Background: a reduction gear midway in the train of a very small servo, which stalls now and then at full torque.

- Runs on a fixed 1 mm steel pin and rests on a pad 1.8 mm across, the datum for height.
- Both mating gears share one axis, 4 mm away.
- Input: 10 teeth, module 0.18, 20 degrees, tip radius 1.13 mm, from -0.2 to 1.2 mm. Ratio 10:35.
- Output: 24 teeth, module 0.25, 25 degrees, tip radius 3.19 mm, from 1.2 to 2.1 mm. Ratio 8:24.
- The next gear on this pin stands on its top at 2.3 mm.
- Case wall at a radius of 3.3 mm.
- Below: the input gear's own wheel, tip radius 2.84 mm, and the case's deck, both up to -0.2 mm.
- Torque 8.4 mN·m at stall; speed 1,670 rpm; grease.
- Quantity: 200,000 a year.

The upper pinion is the difficulty here. Eight teeth of module 0.25 have a root radius of 0.75 mm, and the bore for the pin takes 0.51 mm of that, so the rim is only 0.24 mm thick. It carries 8.4 / 0.91 mm = 9 N at stall. I estimate about 80 MPa nominal at the tooth roots, so the material is PA6 with 30% glass.

Such a thin rim is also hard to fill in the mould. A collar 2.8 mm across and 0.05 mm high at the pinion's foot helps the melt in, and still leaves 0.15 mm to the wheel that passes above.

The 35-tooth wheel is 1 mm thick and 6.40 mm across, 0.1 mm clear of the wall. Wheel, pinion and bore are moulded together on a core pin. The gate's mark lies in a shallow well in the underside, outside the pad.

CAD program (CadQuery, mm):

```python
"""Second gear."""

from math import acos, atan2, cos, degrees, hypot, pi, radians, sin, sqrt, tan
import cadquery as cq


class Stage:
    def __init__(self, module, pinion, wheel, centres, pressure_angle, shift, pinion_addendum, wheel_addendum, backlash):
        self.module = module
        self.pinion, self.wheel = pinion, wheel
        self.centres = centres
        self.pressure_angle = pressure_angle
        self.shift = shift
        self.pinion_addendum, self.wheel_addendum = pinion_addendum, wheel_addendum
        self.backlash = backlash


BOTTOM_H, MIDDLE_H = 6.7, 8.5
SEAM = BOTTOM_H + MIDDLE_H
WELL_DEPTH = 3.05
DECK = SEAM - WELL_DEPTH
FIT = 0.05  # countersink at the bore's lower mouth
STAGE_2 = Stage(0.18, 10, 35, 4, 20, 0.3, 1, 0.85, 0.035)
STAGE_3 = Stage(0.25, 8, 24, 4, 25, 0.3, 0.9, 1.05, 0.03)
TIP_CLEARANCE = 0.06
FLANK_RUN_OUT = 0.2  # modules of roll by which the involute goes on below the mate's reach
RUN_PLAY = 0.02
WHEEL_GAP = 0.2
PAD_H = 0.15
COLLAR_D, COLLAR_H = 2.8, 0.05  # at the foot of the second gear's pinion, whose thin rim it helps to fill
FACE_1 = 0.7
FACE_2 = 1
FACE_3 = 0.9
GATE_AT = 1.7  # from the axis; the gate lies in a well, clear of the wheel that runs past below
GATE_WELL_D = 0.7
GATE_WELL_DEPTH = 0.1
LEVEL_1 = DECK + PAD_H
LEVEL_2 = LEVEL_1 + FACE_1 + WHEEL_GAP
LEVEL_3 = LEVEL_2 + FACE_2 + WHEEL_GAP
LEVEL_4 = LEVEL_3 + FACE_3 + WHEEL_GAP
PIN_A_D = 1


def polar(radius, angle):
    return radius * cos(angle), radius * sin(angle)


def lead_in(body, diameter, size):
    """Countersinks the mouth of a hole that opens downward."""
    return body.cut(cq.Solid.makeCone(diameter / 2 + size, diameter / 2, size))


def gate_well(body, x):
    """Sinks the well round a pin gate into a face that looks downward."""
    well = cq.Solid.makeCone(GATE_WELL_D / 2, GATE_WELL_D / 2 - GATE_WELL_DEPTH, GATE_WELL_DEPTH)
    return body.cut(well.translate(cq.Vector(x, 0, 0)))


def involute(angle):
    return tan(angle) - angle


def gears_of(stage):
    """Teeth, shift, base radius and tip radius of the pinion and of the wheel, which takes the shift that the centre distance leaves."""
    alpha, teeth = radians(stage.pressure_angle), stage.pinion + stage.wheel
    working = acos(stage.module * teeth / 2 * cos(alpha) / stage.centres)
    wheel_shift = (involute(working) - involute(alpha)) * teeth / (2 * tan(alpha)) - stage.shift
    return [(count, shift, stage.module * count / 2 * cos(alpha), stage.module * (count / 2 + shift + addendum))
            for count, shift, addendum in ((stage.pinion, stage.shift, stage.pinion_addendum), (stage.wheel, wheel_shift, stage.wheel_addendum))]


def gear_outline(stage, gear, mate):
    """Involute spur teeth, the first one centred on +x; each root leaves its flanks on their tangents, outside the path of the mate's tips."""
    (teeth, shift, base_r, tip_r), (*_, mate_base_r, mate_tip_r) = gear, mate
    alpha, step = radians(stage.pressure_angle), 2 * pi / teeth
    root_r = stage.centres - mate_tip_r - TIP_CLEARANCE
    first_contact = sqrt(stage.centres ** 2 - (base_r + mate_base_r) ** 2) - sqrt(mate_tip_r ** 2 - mate_base_r ** 2)
    foot_roll, tip_roll = max(0, first_contact - FLANK_RUN_OUT * stage.module), sqrt(tip_r ** 2 - base_r ** 2)

    def half_gap(roll):
        return (pi / 2 - 2 * shift * tan(alpha) + stage.backlash / 2 / stage.module) / teeth - involute(alpha) + involute(atan2(roll, base_r))

    rolls = [foot_roll + (tip_roll - foot_roll) * sqrt(k / 4) for k in range(5)]
    foot_x, foot_y = polar(hypot(base_r, foot_roll), half_gap(foot_roll))
    corner_y = foot_y - (foot_x - root_r) * tan(half_gap(foot_roll) + atan2(foot_roll, base_r))
    gap = []
    for side in (1, -1):
        flank = [cq.Vector(*polar(hypot(base_r, roll), side * half_gap(roll))) for roll in rolls]
        gap.append(cq.Edge.makeSpline(flank))
        gap.append(cq.Edge.makeBezier([flank[0], cq.Vector(root_r, side * corner_y), cq.Vector(root_r, 0)]))
    gap.append(cq.Edge.makeLine(cq.Vector(*polar(tip_r, half_gap(tip_roll))),
                                cq.Vector(*polar(tip_r, step - half_gap(tip_roll)))))

    turns = [cq.Location((0, 0, 0), (0, 0, 1), degrees(step * (k + 0.5))) for k in range(teeth)]
    outline = cq.Wire.assembleEdges([edge.moved(turn) for turn in turns for edge in gap])
    return cq.Workplane("XY").newObject([outline]).toPending()


def pinion_outline(stage):
    return gear_outline(stage, *gears_of(stage))


def wheel_outline(stage):
    return gear_outline(stage, *reversed(gears_of(stage)))


wheel_stage = STAGE_2
face = FACE_2
pinion_stage = STAGE_3
height = LEVEL_4 - LEVEL_2
pin_d = PIN_A_D

bore = pin_d + RUN_PLAY
wheel = wheel_outline(wheel_stage).extrude(face)
pinion = pinion_outline(pinion_stage).extrude(height - face).translate((0, 0, face))
collar = cq.Workplane("XY").circle(COLLAR_D / 2).extrude(face + COLLAR_H)

gear = (
    wheel.union(pinion)
    .union(collar)
    .faces(">Z")
    .workplane(origin=(0, 0, 0))
    .hole(bore)
)
gear = lead_in(gear, bore, FIT)
gear = gate_well(gear, -GATE_AT)

result = gear
```
